A servo motor rolls a robot's wrist through a toothed belt. This is the pulley on the motor.

Distances are from the motor's mounting face along its shaft.

- Shaft: 25 mm, shoulder at 24, end at 61, M10 thread in the end. The key is 8 × 7 × 32, from 27 to 59, and stands 3 mm out of the shaft.
- A 30 mm hardened washer and a screw in the shaft's end hold the pulley against the shoulder.
- Belt: HTD 8M, 12 mm wide, its middle at 53. It drives a 70-tooth wheel at half the motor's speed. That wheel guides the belt's edge away from the motor.
- 3,000 rpm, 46 N m at peak, reversing.
- Dry, closed case; the motor slides to tighten the belt.
- 500 a year.

Half speed on a 70-tooth wheel means 35 teeth. Their pitch radius is 44.6 mm, so the belt pulls 46 / 0.0446 = 1.0 kN.

I turn the pulley from C45 bar, mill the grooves and broach the keyway. The key bears on about 24 by 3 mm: 3.7 kN over 72 mm² is 51 MPa, and it reverses. C45 stands that without hardening.

The pulley is 38 mm long, from the shoulder to 62. It passes the shaft's end by 1 mm, so the washer clamps the pulley and not the shaft. The teeth sit at the outer end, where the belt runs, and a 45 mm hub fills the 20 mm back to the shoulder.

The toothed part is 16 mm wide for the 12 mm belt. One flange, 2 mm thick and 4 mm high, guides the belt on the motor's side. The wheel guards the other edge, and the open end lets the belt slip on.

The model, in build123d:

```python
"""A4 motor pulley. z = 0 is its outer end, 62 from the motor's mounting face, and z runs toward the motor."""

import math
from collections import namedtuple
from build123d import *

SLIP = 0.02
PITCH = {3: 0.5, 4: 0.7, 5: 0.8, 6: 1, 8: 1.25, 10: 1.5, 12: 1.75, 14: 1, 16: 2, 18: 1.5, 20: 2.5, 24: 3}  # M14 and M18 are fine threads
GEAR_FACE = 18
PULLEY_Z = 35
WHEEL_Z = 70
BELT_PITCH = 8
BELT_CORD = 0.686
PULLEY_GROOVE = 2.75
TOOTH_SINK = 0.8
PULLEY_FLANGE = 2
PULLEY_RIM = 4
Bearing = namedtuple("Bearing", "bore outside width")
B6205 = Bearing(25, 52, 15)
GEAR_HUB = 20
A5_WHEEL_X = -278
MOTOR_SPREAD = 27
WHEEL_LIP = 3
DOG_SCREW_Z = GEAR_FACE + 12
KEY = 8
KEYWAY = 3.3
SHORT_KEY = 18
LONG_KEY = 28
RING_GRIP = 0.012
BORE_CLIP_GROOVE, BORE_CLIP, BORE_CLIP_LAND = 55, 2.15, 4.5  # DIN 472, bore 52
Shaft = namedtuple("Shaft", "d bore rear front keys seat dog")
A5_WHEEL_SEAT = GEAR_FACE + GEAR_HUB - WHEEL_LIP
A5_SHAFT = Shaft(45, 32, A5_WHEEL_X - A5_WHEEL_SEAT, 735, ((18, LONG_KEY), (1035, SHORT_KEY)), (999, 1048), (-1, A5_WHEEL_SEAT - DOG_SCREW_Z))
X = Vector(1, 0, 0)
Y = Vector(0, 1, 0)


def seat(at, out, along=None):
    """A place on a face: its z points out of the metal."""
    return Plane(at, along or (Y if abs(Vector(out).X) > 0.9 else X), out).location


HERE = Location()


def polar(r, angle, z=0):
    return Vector(r * math.cos(math.radians(angle)), r * math.sin(math.radians(angle)), z)


def outline(points, plane=Plane.XY):
    """A sketch through (u, v) corners; a third number rounds that corner, or chamfers it if negative."""
    with BuildSketch(plane) as sketch:
        with BuildLine():
            Polyline(*[p[:2] for p in points], close=True)
        make_face()
        for p in points:
            if len(p) > 2:
                (fillet if p[2] > 0 else chamfer)(sketch.vertices().sort_by_distance((p[0], p[1], 0))[0], abs(p[2]))
    return sketch.sketch


def turned(profile, on=HERE, mode=Mode.ADD, arc=360):
    """Revolves (radius, z) corners about a place's z."""
    revolve(outline(profile, Plane(on * Plane.XZ.location)), Axis(on), arc, mode=mode)


Holes = namedtuple("Holes", "places kind d depth above", defaults=[0])


def tapped(places, m, depth=None):
    return Holes(places, "tap", m, depth or 2 * m)


def drill(groups):
    tools = []
    for h in groups:
        r, end = h.d / 2, -h.depth
        profile = [(0, h.above), (r, h.above), (r, end)]
        if h.kind == "tap":
            r, end = (h.d - PITCH[h.d]) / 2, end - 3 * PITCH[h.d]
            profile += [(r, -h.depth), (r, end)]
        profile.append((0, end if h.kind == "flat" else end - 0.6 * r))
        tool = Solid.revolve(outline(profile, Plane.XZ).face(), 360, Axis.Z)
        tools += [p * tool for p in h.places]
    add(tools, mode=Mode.SUBTRACT, clean=False)


Pulley = namedtuple("Pulley", "teeth bore hub hub_length flange")
A4_PULLEY = Pulley(PULLEY_Z, 25, 45, GEAR_HUB, GEAR_FACE - PULLEY_FLANGE)
A5_WHEEL = Pulley(WHEEL_Z, 45, 65, GEAR_HUB + B6205.width, 0)
FIRST_GROOVE = 90 + MOTOR_SPREAD  # from the keyway
IDLER_HUB_LENGTH = BORE_CLIP + BORE_CLIP_LAND


def gear_fit(gear):
    return gear.bore + (SLIP if gear.hub else -RING_GRIP)


def gear_bore(gear):
    r = gear_fit(gear) / 2
    if not gear.hub:  # an idler: its bearing lies between a shoulder and a circlip
        groove, mouth = BORE_CLIP_GROOVE / 2, -IDLER_HUB_LENGTH
        return [(r - 3, GEAR_FACE), (r - 3, B6205.width), (r, B6205.width), (r, 0), (groove, 0), (groove, -BORE_CLIP), (r, -BORE_CLIP), (r, mouth + 0.5), (r + 0.5, mouth)]
    end = GEAR_FACE + gear.hub_length
    if gear is A5_WHEEL:  # another pulley, with a stop lip and a bearing's seat; not used here
        ring_r, lip_r, floor = (B6205.outside - RING_GRIP) / 2, A5_SHAFT.bore / 2 + 2, end - B6205.width
        return [(ring_r + 0.5, end), (ring_r, end - 0.5), (ring_r, floor), (ring_r - 3, floor), (ring_r - 3, floor - 0.5), (lip_r, floor - 0.5), (lip_r, A5_WHEEL_SEAT), (r, A5_WHEEL_SEAT), (r, 0.5), (r + 0.5, 0)]
    return [(r + 0.5, end), (r, end - 0.5), (r, 0.5), (r + 0.5, 0)]


def set_screw_seat(gear):
    return seat((0, gear.hub / 2, DOG_SCREW_Z), Y)


def gear_holes(gear):
    return [tapped([set_screw_seat(gear)], 6, 12)] if gear.teeth == WHEEL_Z else []


def keyway(d, z0, z1, width=KEY):
    with BuildSketch(Plane.XY.offset(z0)) as sketch:
        Rectangle(d / 2 + KEYWAY, width + SLIP, align=(Align.MIN, Align.CENTER))
    extrude(sketch.sketch, z1 - z0, mode=Mode.SUBTRACT)


def pulley_tip(pulley):
    return pulley.teeth * BELT_PITCH / (2 * math.pi) - BELT_CORD


def pulley_profile(pulley):
    tip, hub = pulley_tip(pulley), pulley.hub / 2
    rim = tip + PULLEY_RIM
    outside = [(tip, 0), (tip, pulley.flange), (rim, pulley.flange), (rim, GEAR_FACE)] if pulley.flange else [(rim, 0), (rim, PULLEY_FLANGE), (tip, PULLEY_FLANGE), (tip, GEAR_FACE)]
    return [*outside, (hub, GEAR_FACE), (hub, GEAR_FACE + pulley.hub_length), *gear_bore(pulley)]


def pulley_groove(pulley, edge=0.8):
    """The centre of the groove on the x axis, and the centre and radius of the arc that rounds its upper edge."""
    middle, out, apart = pulley_tip(pulley) - TOOTH_SINK, pulley_tip(pulley) - edge, PULLEY_GROOVE + edge
    return Vector(middle, 0), polar(out, math.degrees(math.acos((middle ** 2 + out ** 2 - apart ** 2) / (2 * middle * out)))), edge


pulley = A4_PULLEY

middle, corner, edge = pulley_groove(pulley)
flank, land = corner + (middle - corner).normalized() * edge, corner + corner.normalized() * edge
with BuildSketch() as groove:
    with BuildLine():
        RadiusArc(middle - X * PULLEY_GROOVE, flank, PULLEY_GROOVE)
        RadiusArc(flank, land, -edge)
        Polyline(land, land + X, (land.X + 1, 0))
        mirror(about=Plane.XZ)
    make_face()
with BuildPart() as wheel:
    turned(pulley_profile(pulley), Rot(0, 0, FIRST_GROOVE))
    with BuildSketch(Plane.XY.offset(0 if pulley.flange else PULLEY_FLANGE)):
        with PolarLocations(0, pulley.teeth, FIRST_GROOVE):
            add(groove.sketch)
    extrude(amount=GEAR_FACE - PULLEY_FLANGE, mode=Mode.SUBTRACT)
    keyway(pulley.bore, 0, GEAR_FACE + pulley.hub_length)
    if gear_holes(pulley):
        drill(gear_holes(pulley))

result = wheel.part
```
